A ball screw pushes the arm of a palletizing robot in and out, and this cross plate holds the screw's fixed end and its motor. x is measured from the middle, z from the floor.

The plate fits between two frame walls whose seats stand at x = ±251, above a chassis at z 1018 and below two rail beams at z 1339, which begin at x = ±166. A carriage passes over it at z 1427.

The screw's axis is at x 0, z 1352. Its bearing housing has a 90 mm body and four M10 screws on a 112 circle. The motor, 130 square, passes through at z 1163 and can move 12 up and 4 down; its mounting posts take M10 at x ±85, z 1121 and 1213. Two rubber buffers with M8 studs sit at x ±66, z 1352. The block of the belt's jack screw takes two M8 at x ±15, z 1261. Eight M8 standoffs at z 1061 and 1289 carry the robot's sheet housing: those at x ±105 its front panel, those at x ±237 its two halves. An M8 switch that watches the screw's pulley passes through at x 20, z 1297. The walls have holes for M12 screws at z 1100, 1175 and 1250, and for 10 mm dowels at z 1137 and 1315. The screw thrusts with up to 19 kN. We need 200 a year.

I use 25 mm S235 plate, laser-cut. The 90 mm bore and both ends are then machined in one set-up, so the bore sits centred between the walls and square to the plate. The screw itself follows the housing's flange, 134 mm across. On the rolled face, 0.1 mm of unevenness would put the screw 0.3 mm off at its far bearing, 406 mm away, so a face 140 mm across is skimmed 0.5 mm deep round the bore on the flange's side, in the same set-up. Housing and screw thus sit 0.5 mm further back, and the screw's pulley is set as much further out on its shaft, to stay in line with the motor's. M12 screws and 10 mm dowels enter the ends, where 25 mm leaves 6.5 mm of steel on each side of an M12.

The bearing sits higher than the beams allow a full-width plate to go. The middle therefore rises as a tongue to z 1420: 23 mm of steel stands above the bore, and the carriage still passes 7 mm over it. Top and bottom edges stop 1 mm short of beams and chassis, so these rough cut edges touch nothing and only the machined ends locate the plate.

The motor's window is 140 wide and 156 high, which leaves 5 mm round the motor at both ends of its shift. Two side windows, 90 x 150, take out weight.

The model, in CadQuery:

```python
"""Front plate, drawn lying flat: x is the brief's x, y is its z from the floor, and Z is the thickness, from the buffers' face at 0 to the rolled face on the bearing housing's side at 25."""

import math
import cadquery as cq

BOTH = (-1, 1)
LEAD_IN = 1  # chamfer at the mouth of each seat
H7 = 0.01  # a reamed hole over its dowel or bush
FOOT = cq.Vector(0, -42, 1557)  # main link's pin, on the reach slide
CHASSIS_TOP = 1018
CHEEK_X = 250
CHEEK_T = 25
FRAME_SEAT = 1
PAD_FACE = CHEEK_X + FRAME_SEAT
WINDOW_R = 20
BLOCK_H = 48
CARRIAGE_T, FOOT_HEIGHT = 30, 100
CARRIAGE_Z = FOOT.z - FOOT_HEIGHT - CARRIAGE_T
REACH_RAIL_Z = CARRIAGE_Z - BLOCK_H
BEAM_H = 40
BEAM_Z = REACH_RAIL_Z - BEAM_H
SUPPORT_D = 90
SUPPORT_FACE = (140, 0.5)  # skimmed in one set-up with the bore, so that the housing's flange sets the screw square: diameter, depth
BELT_PITCH = 8


def belt_centres(teeth, small, large):
    r1, r2 = [n * BELT_PITCH / (2 * math.pi) for n in (small, large)]
    c = teeth * BELT_PITCH / 2
    for _ in range(20):
        a = math.asin((r1 - r2) / c)
        c = (teeth * BELT_PITCH - r1 * (math.pi + 2 * a) - r2 * (math.pi - 2 * a)) / (2 * math.cos(a))
    return c


REACH_BELT = (90, 28, 56)  # teeth of the belt and of its small and large pulleys
FRONT_PLATE_T, TONGUE, REACH_SCREW_Z, MOTOR_WINDOW = 25, (85, 1420), 1352, 140
REACH_MOTOR_Z = REACH_SCREW_Z - belt_centres(*REACH_BELT)
BELT_SLACK, BELT_TAKE_UP = 12, 4
TENSION_SLOT, SLOT_OFFSET = BELT_SLACK + BELT_TAKE_UP, (BELT_SLACK - BELT_TAKE_UP) / 2
MOTOR_PLATE_W, MOTOR_POSTS = 140, (46, 85)
JACK_BLOCK_T = 20
JACK_GAP = 18
JACK_Z = REACH_MOTOR_Z + MOTOR_PLATE_W / 2 + JACK_GAP + JACK_BLOCK_T / 2
LOCK_R = 59
REACH_SENSED = math.radians(160)
FRONT_PLATE_SCREWS = (12, 1.75, 50)  # thread, pitch, length
FRONT_PLATE_DOWELS = (10, 45)
FRONT_WINDOW = (165, 1175, 90, 150)  # x, z, wide, high
BUFFER_X = 66
PANEL_SCREW_X = (-237, -105, 105, 237)

low, high = CHASSIS_TOP + FRAME_SEAT, BEAM_Z - FRAME_SEAT  # its cut edges touch nothing
half = [(PAD_FACE, low), (PAD_FACE, high), (TONGUE[0] + 30, high), (TONGUE[0], TONGUE[1])]
plate = cq.Workplane("XY").polyline(half + [(-x, z) for x, z in half[::-1]]).close().extrude(FRONT_PLATE_T)

# windows
motor_window = (
    cq.Workplane("XY", origin=(0, REACH_MOTOR_Z + SLOT_OFFSET, 0))
    .rect(MOTOR_WINDOW, MOTOR_WINDOW + TENSION_SLOT)
    .extrude(FRONT_PLATE_T)
    .edges("|Z")
    .fillet(8)
)
front_windows = (
    cq.Workplane("XY")
    .pushPoints([(s * FRONT_WINDOW[0], FRONT_WINDOW[1]) for s in BOTH])
    .rect(*FRONT_WINDOW[2:])
    .extrude(FRONT_PLATE_T)
    .edges("|Z")
    .fillet(WINDOW_R)
)
plate = plate.cut(motor_window).cut(front_windows)

# skimmed face and seat of the screw's bearing housing
plate = (
    plate.faces(">Z").workplane(origin=(0, REACH_SCREW_Z, 0))
    .circle(SUPPORT_FACE[0] / 2)
    .cutBlind(-SUPPORT_FACE[1])
)
plate = (
    plate.faces(">Z").workplane(offset=-SUPPORT_FACE[1], origin=(0, REACH_SCREW_Z, 0))
    .pushPoints([(0, 0)])
    .cskHole(SUPPORT_D, SUPPORT_D + 2 * LEAD_IN, 90)
)

# housing screws, belt switch and buffers, around the reach screw
plate = (
    plate.faces(">Z").workplane(origin=(0, REACH_SCREW_Z, 0))
    .polarArray(112 / 2, 45, 360, 4)
    .hole(10)
    .pushPoints([(LOCK_R * math.sin(REACH_SENSED), LOCK_R * math.cos(REACH_SENSED))])
    .hole(9)
    .pushPoints([(s * BUFFER_X, 0) for s in BOTH])
    .hole(8)
)

# motor posts, jack block and the front panel's standoffs
plate = (
    plate.faces(">Z").workplane(origin=(0, 0, 0))
    .pushPoints([(i * MOTOR_POSTS[1], REACH_MOTOR_Z + SLOT_OFFSET + j * MOTOR_POSTS[0]) for i in BOTH for j in BOTH])
    .hole(10)
    .pushPoints([(s * 15, JACK_Z) for s in BOTH])
    .hole(8)
    .pushPoints([(x, z) for x in PANEL_SCREW_X for z in (1061, 1289)])
    .hole(8)
)

# screws and dowels through the cheeks into the plate's edges
cheek_face = cq.Workplane("YZ", origin=(CHEEK_X + CHEEK_T, 0, FRONT_PLATE_T / 2))
d, pitch, length = FRONT_PLATE_SCREWS
screw_holes = cheek_face.pushPoints([(z, 0) for z in (1100, 1175, 1250)]).circle(d / 2).extrude(-(length + 4 * pitch))
d, length = FRONT_PLATE_DOWELS
dowel_holes = cheek_face.pushPoints([(z, 0) for z in (1137, 1315)]).circle((d + H7) / 2).extrude(-(length + 2))
for holes in (screw_holes, dowel_holes):
    plate = plate.cut(holes).cut(holes.mirror("YZ"))

result = plate
```
